Upper half of the body shell of a 1.75 kg outdoor robot; 30,000 a year. Millimetres from the middle of the hip axis: x left, y rearward, z up.
- Lower shell's edge, y/z: -54/-24.3, -51/-22.6, -33/-22.6, -31.5/-12.5; level beyond. Plan, x/y: ±31.5/-62.2, ±50/-31, ±50/32, ±39.5/60.
- Hips: parts 46 across pass out on the axis; a turning disc 51.4 across starts at x ±53.7. Inside, each drive's casting is still 56.8 across at x ±45.8, and narrows beyond.
- Two forward cameras, 12.9 across: x ±29, z -14.7, fronts at y -63.6.
- Neck motor, 28 across, rises through the roof at y 3. The neck's edge turns at z 42.1. Its 2 wide rear lug, from radius 17 outward and down to z 42.5, must stop at 90° each way.
- Battery, x ±35.7, z -20.9 to 28.5, enters from the rear; air leaves above it. Its latch, 6.8 wide, hooks up behind the rear wall over the opening's middle: face at y 57.2, tip at z 30.3.
- Four 2 mm screws from below, seats at z 14: (±39.5, -34.5), (±41.7, 36).
- Aerial under the roof; sun, dew, falls.

Sun and a radio aerial under the roof point to a weatherproof plastic, so this is ASA, injection moulded with 1.8 mm walls and 1 degree of draft. Slides form what faces sideways: the hip rings, the camera bosses, and the rear opening with its slots.

Each hip ring ends at x 53.2, 0.5 mm short of the turning disc, and its 47 mm opening clears the 46 mm parts. The hollow cone behind the ring has a thinner wall, to clear the drive: with the full 1.8 mm its radius at x 45.8 would be 28.41 mm and the casting's is 28.4 mm, so 0.01 mm would be left, and the usual scatter of a moulding would make them touch and hold the shell off its seats. The cone's inside is therefore opened by 0.4 mm in radius, to 28.81 mm, which leaves a gap of 0.41 mm and 1.4 mm of wall there. The lower shell's cones have the same shape, so its designer is asked to open them by the same 0.4 mm. The cameras sit in 13.15 mm holes in bosses 17.4 mm across. The battery opening leaves 0.3 mm beside and above the pack, and rails inside guide it. Twelve slots of 2.4 x 4 mm above it let the air out, and leave the middle to the latch, which catches 1.5 mm of the wall.

The roof lies at z 41.5, under the turning neck. Two blocks rise from it to z 45, so they overlap the lug by 2.5 mm. Their faces lie 1 mm ahead of the neck's axis, half the lug's width, so the lug's flank meets them at 90 degrees. The screw bosses are 4.2 mm across with 1.6 mm pilots.

CAD program (CadQuery, mm):

```python
"""Upper shell."""

import math
import cadquery as cq

SIDES = (1, -1)  # left, right
DRAFT = 1  # degrees, on mouldings
PIN_DRAFT = 0.6  # degrees, on bosses, ribs and cored holes
BIG = 400  # a length that reaches through everything
PAN_Y = 3
WALL, BODY_EDGE = 1.8, 3.5
BODY_PLAN = [(-31.5, -62.2), (31.5, -62.2), (50, -31), (50, 32), (39.5, 60), (-39.5, 60)]
BODY_TOP = 41.5
SEAM_Z = -12.5
SEAM = [(-80, -24.3), (-54, -24.3), (-51, -22.6), (-33, -22.6), (-31.5, SEAM_Z), (80, SEAM_Z)]
WALL_FOOT = (-24.3, -22.6, SEAM_Z, SEAM_Z, SEAM_Z)  # where each wall is widest
ROOF = ((17, 25.5), (17.5, 19), (20, 17), (31, 7), (36.5, 18))  # each wall's crease, and its facet's run inward
RING_X, RING_R, RING_SLOPE, RING_BORE = 53.2, 27.9, 18, 25.7  # the ring round each hip disc
HIP_OPENING, RING_BLEND = 47, 5
DRIVE_ROOM = 0.4  # the cone behind the ring is opened by so much in radius, to clear the hip drive
NAV_AT, NAV_Y, NAV_D, NAV_BOSS, NAV_BLEND = (29, -14.7), -63.8, 13, 17.4, 3  # navigation lenses
OUTLETS, OUTLET = [s * x for x in range(10, 31, 4) for s in SIDES], (2.4, 31.4, 35.4)  # air leaves above the battery: width, bottom, top
PILOT = 1.6
BOSS = 4.2
SHELL_SCREWS, SHELL_JOINT = [(s * x, y) for x, y in ((39.5, -34.5), (41.7, 36)) for s in SIDES], 14
PAN_D = 28
PAN_LUG, PAN_STOP = (2, 17, 42.5), (18.6, 1.8, 6, 45)  # under the head: width, inner radius, lower end; on the body: radius, width, length, top
CASE = (35.7, -20.9, 28.5)  # half width, bottom, top
CASE_Y = (31, 60.2, 61.7, 73.5)
BAY_GAP = 0.3
BAY_RAIL = (33, 59, 1.4, 16)  # front, back, thickness, lower edge


def sin(angle):
    return math.sin(math.radians(angle))


def cos(angle):
    return math.cos(math.radians(angle))


def tan(angle):
    return math.tan(math.radians(angle))


def post(d, length, at, direction, slope):
    """A round post or hole: d across at its start, and narrower by the slope toward its end."""
    tip = d - 2 * length * tan(slope)
    return cq.Workplane(obj=cq.Solid.makeCone(d / 2, tip / 2, length, cq.Vector(*at), cq.Vector(*direction)))


def block(x0, x1, y0, y1, z0, z1, slope):
    """The rectangle at z0, carried to z1, its sides leaning in by the slope."""
    width, length = abs(x1 - x0), abs(y1 - y0)
    if slope < 0:  # drawn from the wide end
        grow = 2 * abs(z1 - z0) * tan(-slope)
        width, length = width + grow, length + grow
        z0, z1, slope = z1, z0, -slope
    return (
        cq.Workplane("XY", origin=((x0 + x1) / 2, (y0 + y1) / 2, z0))
        .rect(width, length)
        .extrude(z1 - z0, taper=slope)
    )


def wall_plane(a, b, z, lean):
    """The plane through the edge a-b at height z, leaning inward by so many degrees as it rises."""
    out = cq.Vector(b[1] - a[1], a[0] - b[0], 0).normalized()
    return cq.Plane(origin=(a[0], a[1], z), normal=out * cos(lean) + cq.Vector(0, 0, sin(lean)))


def before(plane, inset):
    """All that lies before the plane, once it is moved inward by the inset."""
    return cq.Workplane(plane).workplane(offset=-inset).rect(3 * BIG, 3 * BIG).extrude(2 * BIG)


def body_planes():
    """Walls, facets and roof of the upper shell."""
    planes = [cq.Plane(origin=(0, 0, BODY_TOP), normal=(0, 0, 1)), cq.Plane(origin=(0, 0, -60), normal=(0, 0, -1))]
    for a, b, foot, (crease, run) in zip(BODY_PLAN, BODY_PLAN[1:], WALL_FOOT, ROOF):
        lean = math.degrees(math.atan2(run, BODY_TOP - crease))
        for p, q in {(a, b), ((-b[0], b[1]), (-a[0], a[1]))}:
            planes += [wall_plane(p, q, foot, DRAFT), wall_plane(p, q, crease, lean)]
    return planes


def faceted(wall):
    """What lies behind all the body's planes, with rounded edges; thinner all round by wall."""
    core = cq.Workplane("XY").box(BIG, BIG, BIG)
    for plane in body_planes():
        core = core.cut(before(plane, BODY_EDGE))
    return core.shell(BODY_EDGE - wall).union(core)


def hip_barrel(wall):
    """The cone that narrows from the body's side to the hip ring."""
    side = BODY_PLAN[2][0]
    radius = lambda x: RING_R + (RING_X - x) * tan(RING_SLOPE) - wall / cos(RING_SLOPE)
    if wall:
        barrel = (
            cq.Workplane("XY")
            .polyline([(30, 0), (30, radius(30) + DRIVE_ROOM), (side, radius(side) + DRIVE_ROOM), (side, 0)])
            .close()
            .revolve(360, (0, 0, 0), (1, 0, 0))
            .cut(before(wall_plane(*BODY_PLAN[2:4], SEAM_Z, DRAFT), wall + 0.1))
        )
    else:
        section = (
            cq.Sketch()
            .polygon([(30, 0), (30, radius(30)), (RING_X, radius(RING_X)), (RING_X, 0), (30, 0)])
            .vertices(">XY")
            .fillet(0.8)
        )
        barrel = cq.Workplane("XY").placeSketch(section).revolve(360, (0, 0, 0), (1, 0, 0))
    return barrel.mirror("YZ", union=True)


def body_form(wall=0):
    form = faceted(wall).union(hip_barrel(wall))
    if not wall:
        form = form.faces("%CONE").edges("not(%LINE or %CIRCLE)").fillet(RING_BLEND)
    return form


def below_seam():
    return (
        cq.Workplane("YZ")
        .polyline(SEAM + [(SEAM[-1][0], -BIG / 2), (SEAM[0][0], -BIG / 2)])
        .close()
        .extrude(BIG / 2, both=True)
    )


def battery_bay():
    """The opening in the rear wall, wider toward the seam."""
    half, _, top = CASE
    return block(-half - BAY_GAP, half + BAY_GAP, 55, 65, top + BAY_GAP, SEAM_Z - 1, -PIN_DRAFT)


def outlet_slots():
    width, bottom, top = OUTLET
    slots = (
        cq.Sketch()
        .push([(x, (bottom + top) / 2) for x in OUTLETS])
        .rect(width, top - bottom)
        .reset()
        .vertices()
        .fillet(0.6)
    )
    return cq.Workplane("XZ", origin=(0, 62, 0)).placeSketch(slots).extrude(7, taper=PIN_DRAFT)


def bay_rails():
    """Beside the battery, from their edge to the shell; they lean in as the case narrows toward its nose."""
    front, back, thickness, edge = BAY_RAIL
    grow = (BODY_TOP - edge) * tan(PIN_DRAFT)  # wider all round at the roof
    front, back, thickness = front - grow, back + grow, thickness + 2 * grow
    face = lambda y: CASE[0] + BAY_GAP - (CASE_Y[1] - y) * tan(PIN_DRAFT) - grow
    return (
        cq.Workplane("XY", origin=(0, 0, BODY_TOP))
        .polyline([(face(front), front), (face(front) + thickness, front), (face(back) + thickness, back), (face(back), back)])
        .close()
        .extrude(edge - BODY_TOP, taper=PIN_DRAFT)
        .mirror("YZ", union=True)
    )


def make_upper_shell():
    shell = body_form()
    nav_section = (
        cq.Sketch()
        .polygon([(NAV_Y, 0), (NAV_Y, NAV_BOSS / 2), (-46, NAV_BOSS / 2 + 0.7), (-46, 0), (NAV_Y, 0)])
        .vertices(">(-1,1,0)")
        .fillet(1.2)
    )
    for side in SIDES:
        shell = shell.union(
            cq.Workplane("YZ", origin=(side * NAV_AT[0], 0, NAV_AT[1]))
            .placeSketch(nav_section)
            .revolve(360, (0, 0, 0), (1, 0, 0))
        )
    shell = (
        shell.faces("%CONE")
        .edges("not(%LINE or %CIRCLE)")
        .filter(lambda e: e.Center().y < -45)
        .fillet(NAV_BLEND)
    )
    shell = shell.cut(body_form(WALL)).cut(below_seam())

    # screw bosses and the battery's upper guides
    ribs = bay_rails()
    for x, y in SHELL_SCREWS:
        ribs = ribs.union(post(BOSS, BODY_TOP - SHELL_JOINT, (x, y, SHELL_JOINT), (0, 0, 1), -PIN_DRAFT))
    for side in SIDES:
        ribs = ribs.union(block(side * 23.5, side * 24.5, 33, 59, CASE[2] + BAY_GAP, BODY_TOP, -PIN_DRAFT))
    shell = shell.union(ribs.intersect(faceted(WALL / 2)))

    shell = shell.cut(
        cq.Workplane("XY", origin=(0, 0, SHELL_JOINT)).pushPoints(SHELL_SCREWS).circle(PILOT / 2).extrude(7.2)
    )
    for side in SIDES:
        shell = shell.cut(
            post(NAV_D + 0.15, -50 - NAV_Y, (side * NAV_AT[0], NAV_Y, NAV_AT[1]), (0, 1, 0), PIN_DRAFT)
        )
    shell = shell.cut(cq.Workplane("XY", origin=(0, PAN_Y, BODY_TOP - 3)).circle((PAN_D + 1.6) / 2).extrude(4))

    radius, width, length, top = PAN_STOP
    for side in SIDES:  # the head's lug meets these, so a hand can't twist the harness off
        face = PAN_Y - PAN_LUG[0] / 2
        shell = shell.union(
            block(side * (radius - width / 2), side * (radius + width / 2), face - length, face, BODY_TOP, top, PIN_DRAFT)
        )
    shell = shell.cut(outlet_slots())

    # hip openings
    for side in SIDES:
        shell = shell.cut(
            post(2 * RING_BORE + 0.1, RING_X + 1 - (BODY_PLAN[2][0] + 0.2), (side * (RING_X + 1), 0, 0), (-side, 0, 0), DRAFT)
        )
    shell = shell.cut(cq.Workplane("YZ").circle(HIP_OPENING / 2).extrude(RING_X, both=True))
    return shell.cut(battery_bay())


result = make_upper_shell()
```
